A cargo drone's wing has a drive unit at each tip and is held by two pylons. This part is the wing's main bending member, running from tip to tip.

Requirements, measured from the wing's centre:
- End fittings have their outer faces at ±1,200 mm. Each has a round socket of 50.2 mm with a seat 7 mm inside that face.
- An M6 screw crosses each socket on its diameter, through the wing's thickness, 22 mm inside the face.
- Ribs slide on along the whole length; their holes are also 50.2 mm.
- The outer pylon bolts are at ±463 mm.
- On landing, each drive unit applies 450 N along the chord and 257 N at right angles to it, both at ±1,270 mm. A smaller rear spar takes one eighth of the bending.
- Safety factor to yield at least 1.5, at the least mass.
- Forty a year.

The sockets and ribs call for one straight round member, so I use drawn 6061-T6 tube, 50 mm outside, which leaves 0.1 mm all round for adhesive. It is sawn to 2,386 mm and stops on both seats.

The lever from drive unit to pylon bolts is 807 mm. The two loads give 363 and 207 N m, together 418 N m, of which this tube takes 366 N m. With a 1.2 mm wall the section modulus is 2,190 mm³ and the stress 167 MPa. Against a yield of 276 MPa that is a factor of 1.65. A 0.8 mm wall would leave about 1.1.

The only holes are 6.6 mm, drilled through in a jig 1,178 mm either side of centre, where bending is low. They clear the M6 screws. The middle stays undrilled. The tube weighs about 1.2 kg.

The model, in CadQuery:

```python
"""Wing main spar."""

import cadquery as cq

SPAN = 2540  # between rotor axes
MAIN_D = 50
SPAR_WALL = 1.2
SHOE_SEAT = 7
SHOE_PIN_Z = 22
NAC_W = 140
TIP_Y = (SPAN - NAC_W) / 2
BOTH = (1, -1)

WING_SPAR = TIP_Y - SHOE_SEAT

d = MAIN_D
wall = SPAR_WALL
half = WING_SPAR

pins = (
    cq.Workplane("XZ")
    .pushPoints([(0, s * (half + SHOE_SEAT - SHOE_PIN_Z)) for s in BOTH])
    .circle(6.6 / 2)
    .extrude(d, both=True)
)

spar = (
    cq.Workplane("XY")
    .circle(d / 2)
    .circle(d / 2 - wall)
    .extrude(half, both=True)
    .cut(pins)
)

result = spar
```
